This closes the greased gear case on a robot vacuum's swinging wheel arm. Left and right cases are mirror images; 200,000 covers a year.

Datum: pivot axis, motor face z = 0, x toward the axle. The acetal case is 28 mm wide with round ends about x = 0 and 46.9, wall 1.6, rim at z = 16.5, posts for 2.2 mm thread-forming screws at x = 15.75 and 34, y = ±10.8. Three 2 mm pins at x = 10.5, 21 and 31.5 reach z = 19. Across their row they carry 7, 20 and 41 N at peak, shared with the case. Pin spacing varies by ±0.1 in each moulding. Their gears end at z = 8.2, 11 and 16.

Carry a bush, 11 mm outside, z = 16 to 22, at x = 46.9, and the arm's outer pivot in a 6.3 mm hole, z = 40.2 to 42, loaded with 10 N. The wheel, 65 mm across and hollow to 53, starts at z = 21; its hub ends at 24.

Everything lies on one centre line, so I keep the cover symmetrical about it and one ABS injection mould serves both arms. The plate is 1.8 mm thick.

Three round pin holes would jam, as two mouldings can differ by 0.2 mm over 21 mm. Only the third pin, which carries most and lies next to the bush, gets a round 2.0 mm seat. The first gets a slot of 2.0 x 2.5 mm along the row, which sets the angle. The second has 2.2 x 2.5 mm and only backs its pin. Forces act mainly across the row, on the slots' flat sides. Sleeves reach down to 0.15 mm above each gear.

The pin caps end at z = 20.3, under the wheel's rim. A lip 1.5 mm deep round the pivot end helps to hold the grease.

The pivot is a hollow boss of 9.4 mm with ribs and a 6 mm journal. At its foot, 10 N x 23 mm over 73 mm³ is 3.2 MPa, even without the ribs. The bush is pressed in from inside, against a shoulder.

The part in CadQuery (millimetres):

```python
"""Gear cover."""

import cadquery as cq

WALL = 2.0
THIN = 1.8
DRAFT = 0.6
CLEAR = 2.4
PIN = 2.0  # steel pins of the gears
LEAD_IN = 0.3
FINE = 0.5
COARSE = 0.7
PINION_N = 11
GEAR_N = 31
FINAL_PINION_N = 12
FINAL_N = 32
GEAR_H = 5.4
GEAR_STEP = 2.8
FINAL_H = 7.6
FINAL_T = 4.6
FINE_SPAN = FINE * (PINION_N + GEAR_N) / 2
FINAL_SPAN = COARSE * (FINAL_PINION_N + FINAL_N) / 2
ARM_L = 3 * FINE_SPAN + FINAL_SPAN
ARM_Y = 94
CASE_R = 14
CASE_H = 16.5
TRUNNION_D = 6
CASE_SCREWS = [(15.75, 10.8), (34, 10.8)]
CASE_GEARS = [(k * FINE_SPAN, k * GEAR_STEP) for k in (1, 2, 3)]  # along the arm, above the motor's face
FINAL_Z = 4 * GEAR_STEP
SHAFT_D = 8
SHAFT_SHOULDER = 24
HOUSING_Y1 = 136


def both(points):
    """The points, and their mirror images across the centre line."""
    return [(x, side * y) for side in (1, -1) for x, y in points]


def disc(d, x, z0, z1, draft=DRAFT):
    """A round boss or bore at x on the centre line, from z0 to z1 and narrowing by the draft."""
    return cq.Workplane("XY", origin=(x, 0, z0)).circle(d / 2).extrude(z1 - z0, taper=draft)


CASE_BOLTS = both(CASE_SCREWS)
COVER_TOP = CASE_H + THIN
GEAR_PIN_Z, GEAR_PIN_L = 1, 18
GEAR_PIN_PLAY = [(0.5, 0), (0.5, 0.2), (0, 0)]  # in the cover, along the row and across it: the first pin clocks the cover and the last locates it
LIP_EASE = 0.15  # the cover's lip stands back from the case's end wall, so that only the last pin locates it along the row


def case_outline(inside, z0, z1):
    width = 2 * (CASE_R - inside)
    return cq.Workplane("XY", origin=(ARM_L / 2, 0, z0)).slot2D(ARM_L + width, width).extrude(z1 - z0)


BUSH_D, BUSH_L, BUSH_Z = 11, 6, FINAL_Z + FINAL_T + 0.2
TRUNNION_Z = HOUSING_Y1 - THIN - 0.45 - ARM_Y


def pin_seat(d, x, play, z0, z1, draft=DRAFT):
    """A seat round a gear pin, drawn out to a slot by the pin's play along the row and across it."""
    lengthwise, crosswise = play
    if lengthwise == crosswise:
        return disc(d + crosswise, x, z0, z1, draft)
    return (
        cq.Workplane("XY", origin=(x, 0, z0))
        .slot2D(d + lengthwise, d + crosswise)
        .extrude(z1 - z0, taper=draft)
    )


mouths = [z + height + 0.15 for (x, z), height in zip(CASE_GEARS, (GEAR_H, GEAR_H, FINAL_H))]
seats = [(x, play, mouth) for (x, z), play, mouth in zip(CASE_GEARS, GEAR_PIN_PLAY, mouths)]

cover = case_outline(0.2, CASE_H, COVER_TOP)

lip = (
    case_outline(1.75, CASE_H - 1.5, CASE_H)
    .cut(case_outline(2.9, CASE_H - 1.5, CASE_H))
    .translate((LIP_EASE, 0, 0))
    .intersect(cq.Workplane("XY").box(31, 40, 40, centered=(False, True, False)).translate((-20, 0, 0)))
)
cover = cover.union(lip)

for x, play, mouth in seats:
    cover = cover.union(pin_seat(4.2, x, play, CASE_H, mouth))
    cover = cover.union(pin_seat(4.6, x, play, COVER_TOP, GEAR_PIN_Z + GEAR_PIN_L + 1.3, 0))

cover = cover.union(disc(BUSH_D + 3.8, ARM_L, COVER_TOP, BUSH_Z + BUSH_L + 1.2))
cover = cover.union(disc(9.4, 0, COVER_TOP, TRUNNION_Z))

# gussets
gusset_h = TRUNNION_Z - COVER_TOP
gussets = (
    cq.Workplane("XY", origin=(0, 0, COVER_TOP))
    .rect(THIN, 2 * CASE_R)
    .extrude(gusset_h, taper=DRAFT)
    .union(
        cq.Workplane("XY", origin=(-CASE_R / 2, 0, COVER_TOP))
        .rect(CASE_R, THIN)
        .extrude(gusset_h, taper=DRAFT)
    )
)
gusset_envelope = (
    cq.Workplane("XZ")
    .polyline([
        (0, COVER_TOP),
        (CASE_R - 0.8, COVER_TOP),
        (CASE_R - 0.9, COVER_TOP + 1),
        (4, TRUNNION_Z - 5),
        (0, TRUNNION_Z - 5),
    ])
    .close()
    .revolve(360, (0, 0, 0), (0, 1, 0))
)
cover = cover.union(gussets.intersect(gusset_envelope))

trunnion = disc(TRUNNION_D, 0, TRUNNION_Z, TRUNNION_Z + 3, 0).faces(">Z").edges().chamfer(LEAD_IN)
cover = cover.union(trunnion)

cover = cover.cut(disc(5.4, 0, CASE_H, TRUNNION_Z - WALL))
cover = cover.cut(disc(2.4, 0, TRUNNION_Z - WALL, TRUNNION_Z + 1.5))

for x, play, mouth in seats:
    cover = cover.cut(pin_seat(PIN, x, play, 0, GEAR_PIN_Z + GEAR_PIN_L + 0.3, 0))
    cover = cover.cut(pin_seat(PIN + 0.3, x, play, GEAR_STEP, CASE_H))
    cover = cover.cut(pin_seat(PIN + 0.2 + 2 * LEAD_IN, x, play, mouth, mouth + LEAD_IN + 0.1, 45))

cover = cover.cut(disc(BUSH_D + 0.02, ARM_L, CASE_H, BUSH_Z + BUSH_L, 0.5))
cover = cover.cut(disc(SHAFT_D + 0.8, ARM_L, CASE_H, SHAFT_SHOULDER, 0))
cover = cover.cut(disc(BUSH_D + 2 * LEAD_IN, ARM_L, CASE_H, CASE_H + LEAD_IN + 0.1, 45))

cover = cover.cut(
    cq.Workplane("XY", origin=(0, 0, CASE_H)).pushPoints(CASE_BOLTS).circle(CLEAR / 2).extrude(THIN)
)

result = cover
```
